- Takes the motor's drive to a quadcopter's propeller and carries that propeller.
- Datum: top of the upper shaft bush (3 mm outside), on the rotor's axis, wheel in the middle of its 0.4 mm end float.
- PA6 pinion: 11 teeth, module 0.3, 20°, profile shift +0.3, axis 6.9 mm away, teeth from 0.4 to 3.0 mm.
- Steel shaft from below, 1.46 mm thick; its last 4 mm are stepped down and knurled to 1.4 mm. It ends at 5.2 mm. Its head, 12.7 mm below that end, takes the lift against the lower bush, whose underside is at -7.3 mm.
- Propeller hub from above, down to 2.9 mm: bore 3.4 mm at its mouth, narrowing to 3.25 mm where it is closed at 10.4 mm, with a flat 1.3 mm from the axis over its top 2.8 mm. A 1.4 mm screw comes 3.1 mm down through its end.
- Housing: 11.6 mm across inside.
- 2.8 mN m, 0.33 N of lift, 12,600 rpm, no grease.
- Needed: 800,000 a year.

Wheel, hub and propeller mount turn together, so I mould them as one piece in acetal, which slides on the bush and on the pinion without grease.

The centre distance gives 2 x 6.9 / 0.3 - 11 = 35 teeth, shifted by -0.3 to match the pinion. They are 10.9 mm across and clear the housing. At 2.8 / 5.25 = 0.53 N, a face of 1.8 mm is ample. A groove in the top keeps the web near 0.9 mm, so it cools evenly and stays round.

Below the teeth, a 3 mm hub runs on the bush. The shaft's bore is blind: its floor stops the shaft and so sets the end float. Its upper part is 1.19 mm, which the knurl bites into.

The spigot above is 3.3 mm thick at its root and 3.15 mm at its end, to suit the hub's bore, with a flat over its top 3 mm that drives the propeller. A 1.1 mm pilot takes the screw. The mould is fed in a notch in the spigot's end, so that the gate's stub can't lift the propeller off its seat.

The part in FreeCAD (millimetres):

```python
"""Gear wheel. The brief's datum, the top of the upper shaft bush, is at z = 29.3."""

import math
import FreeCAD as App
import Part
from FreeCAD import Vector

DRAFT = 0.7  # degrees
LEAN = math.tan(math.radians(DRAFT))
KNURL_PRESS = 0.06  # a knurled shaft, which cuts into its gear
TOWER_TOP = 29.3
MODULE = 0.3
WHEEL_TEETH = 35
SHIFT = 0.3
DEDENDUM = 1.4
WHEEL_THINNING = 0.07
WHEEL_Z, WHEEL_W = 30, 1.8
BUSH_BORE = 1.5
BUSH_D = 3
END_FLOAT = 0.4
SHAFT_TOP = 34.5
KNURL_D, KNURL_L, KNURL_STEP = 1.25, 4, 0.2  # a knurl of 0.3 pitch raises this end to 1.4, which passes the bushes
SPIGOT_D = 3.3
SPIGOT_TOP = 39.7
FLAT_X = 1.25
FLAT_L = 3
SPIGOT_WELL_W = 1.2
SPIGOT_WELL_H = 0.4
SCREW_SHORT = 4
PILOT_D = 1.1


def polar(radius, angle):
    return Vector(radius * math.cos(math.radians(angle)), radius * math.sin(math.radians(angle)), 0)


def post(d, root, tip, lean=LEAN):
    """A round boss, d across at the height root, that narrows toward the height tip."""
    small = d / 2 - lean * abs(tip - root)
    low, high = (d / 2, small) if tip > root else (small, d / 2)
    return Part.makeCone(low, high, abs(tip - root), Vector(0, 0, min(root, tip)))


def gear_face(teeth, shift, thinning):
    """Involute teeth of 20 degrees; one points along +x."""
    pitch, pressure = MODULE * teeth / 2, math.radians(20)
    base, tip, root = pitch * math.cos(pressure), pitch + MODULE * (1 + shift), pitch - MODULE * (DEDENDUM - shift)
    involute = lambda a: math.tan(a) - a
    thick = MODULE * (math.pi / 2 + 2 * shift * math.tan(pressure)) - thinning
    half = lambda r: math.degrees(thick / (2 * pitch) + involute(pressure) - involute(math.acos(min(base / r, 1))))
    start, step = base, 360 / teeth
    edges = []
    for middle in (k * step for k in range(teeth)):
        right = [polar(r, middle - half(r)) for r in (start, (start + tip) / 2, tip)]
        left = [polar(r, middle + half(r)) for r in (tip, (start + tip) / 2, start)]
        right_root = polar(root, middle - half(start))
        left_root = polar(root, middle + half(start))
        next_root = polar(root, middle + step - half(start))
        edges += [
            Part.LineSegment(right_root, right[0]).toShape(),
            Part.Arc(*right).toShape(),
            Part.LineSegment(right[2], left[0]).toShape(),
            Part.Arc(*left).toShape(),
            Part.LineSegment(left[2], left_root).toShape(),
            Part.LineSegment(left_root, next_root).toShape(),
        ]
    return Part.Face(Part.Wire(edges))


def spigot():
    """The wheel's spigot, with the flat that drives the propeller."""
    part = post(SPIGOT_D, WHEEL_Z + WHEEL_W, SPIGOT_TOP, lean=LEAN * 0.8)
    width = SPIGOT_D + 1
    return part.cut(Part.makeBox(2, width, FLAT_L, Vector(FLAT_X, -width / 2, SPIGOT_TOP - FLAT_L)))


def make_gear_wheel():
    top, hub_z = WHEEL_Z + WHEEL_W, TOWER_TOP + END_FLOAT / 2
    wheel = gear_face(WHEEL_TEETH, -SHIFT, WHEEL_THINNING).extrude(Vector(0, 0, WHEEL_W))
    wheel.translate(Vector(0, 0, WHEEL_Z))

    # ring groove with rounded floor corners
    floor = Vector(0, 0, top - 0.9)
    groove = Part.makeCone(3.7, 3.8, 0.9, floor).cut(Part.makeCone(2, 1.9, 0.9, floor))
    groove = groove.makeFillet(0.3, [e for e in groove.Edges if e.CenterOfMass.z < floor.z + 0.1])
    wheel = wheel.cut(groove)

    hub = post(BUSH_D, WHEEL_Z, hub_z)  # runs on the upper bush
    wheel = wheel.multiFuse([hub, spigot()]).removeSplitter()

    pilot, knurl, step = BUSH_BORE / 2, (KNURL_D - KNURL_PRESS) / 2, SHAFT_TOP - KNURL_L  # the bore's floor sets the end float
    knurl_z = step + 2 * KNURL_STEP
    bore = Part.makeCone(pilot + 0.15, pilot, 0.3, Vector(0, 0, hub_z)).multiFuse([
        Part.makeCylinder(pilot, step - hub_z - 0.3, Vector(0, 0, hub_z + 0.3)),
        Part.makeCone(pilot, knurl, 2 * KNURL_STEP, Vector(0, 0, step)),
        Part.makeCylinder(knurl, SHAFT_TOP - knurl_z, Vector(0, 0, knurl_z)),
    ]).removeSplitter()
    wheel = wheel.cut(bore)

    wheel = wheel.cut(Part.makeCylinder(PILOT_D / 2, SCREW_SHORT, Vector(0, 0, SPIGOT_TOP - SCREW_SHORT)))
    well = Part.makeBox(SPIGOT_D, SPIGOT_WELL_W, SPIGOT_WELL_H,
                        Vector(-SPIGOT_D, -SPIGOT_WELL_W / 2, SPIGOT_TOP - SPIGOT_WELL_H))
    return wheel.cut(well)


result = make_gear_wheel()
Part.show(result)
```
